- A camera gimbal hangs from this part on four rubber dampers, below a quadcopter's nose.
- Datum: the middle of the four dampers, +y to the rear.
- Above: four M3 pillars, 5.5 mm across flats, at (±11.5, −5) and (±11.5, 22.5).
- Dampers: at (±31.5, ±31.5). Each has a neck 8 mm across and 1.5 mm long between the ball and a lip 10.6 across, which is pushed through from below.
- Safety pins with 11 mm heads pass down through two opposite dampers and catch the gimbal if the rubber lets go.
- Hanging mass is about 270 g; a hard landing makes that 7.5 N, on four dampers or on two pins.
- Dry weather, steady vibration at 94 to 142 Hz.
- Make 1,000 a year.

The damper's neck is 1.5 mm long, so the plate is 1.5 mm thick where it snaps in. A flat sheet of carbon-epoxy laminate, routed, gives that everywhere.

The worst case is the gimbal caught on two pins, 3.75 N each. The front ear is 33 mm from its pillar, so that is 124 N mm. Even if a strip only as wide as the ear carries it, 14 × 1.5² / 6 = 5.25 mm³ sees 24 MPa, which is little for this sheet.

So I keep the middle small, 50 × 54 mm, and reach the dampers with four rounded ears, 14 mm wide. Each leaves 3 mm of sheet round its 8 mm hole, and the pin's 11 mm head lies inside the ear. Fillets of 4 mm lead the ears into the body, where a sharp corner would start a crack under vibration. A 26 × 14 mm window between the pillars takes out weight. Two slots of 9 × 2.5 mm lie ahead of them.

The model, in build123d:

```python
"""Upper damper plate."""

import math
from build123d import *

HOLE_M3 = 3.2
PLATE_T = 1.5
GIMBAL_Y = -38.5
DAMPER_PITCH = 63
DAMPER_NECK = 8
DAMPER_PLATE = (50, 54)
DAMPER_EAR = 14
GIMBAL_POSTS = [(x, y) for x in (-11.5, 11.5) for y in (-43.5, -16)]
CUT = Mode.SUBTRACT


def corners(x, y):
    return [(-x, -y), (x, -y), (x, y), (-x, y)]


DAMPERS = corners(DAMPER_PITCH / 2, DAMPER_PITCH / 2)


def eared_plate(width, length, ears, ear_d, neck):
    """A rectangle with an ear for a damper reaching out from each corner."""
    with BuildSketch() as outline:
        Rectangle(width, length)
        for x, y in ears:
            with Locations((x, y)):
                SlotCenterPoint((-math.copysign(7, x), -math.copysign(7, y)), (0, 0), ear_d)
        fillet([v for v in outline.vertices() if abs(abs(v.X) - width / 2) < 0.01 or abs(abs(v.Y) - length / 2) < 0.01], 4)
        with Locations(*ears):
            Circle(neck / 2, mode=CUT)
    return outline.sketch


with BuildPart() as plate:
    with BuildSketch():
        add(eared_plate(*DAMPER_PLATE, DAMPERS, DAMPER_EAR, DAMPER_NECK))
        with Locations(*[(x, y - GIMBAL_Y) for x, y in GIMBAL_POSTS]):
            Circle(HOLE_M3 / 2, mode=CUT)
        with Locations((-8, -14), (8, -14)):
            SlotOverall(9, 2.5, mode=CUT)
        with Locations((0, 8)):
            RectangleRounded(26, 14, 4, mode=CUT)
    extrude(amount=PLATE_T)

result = plate.part
```
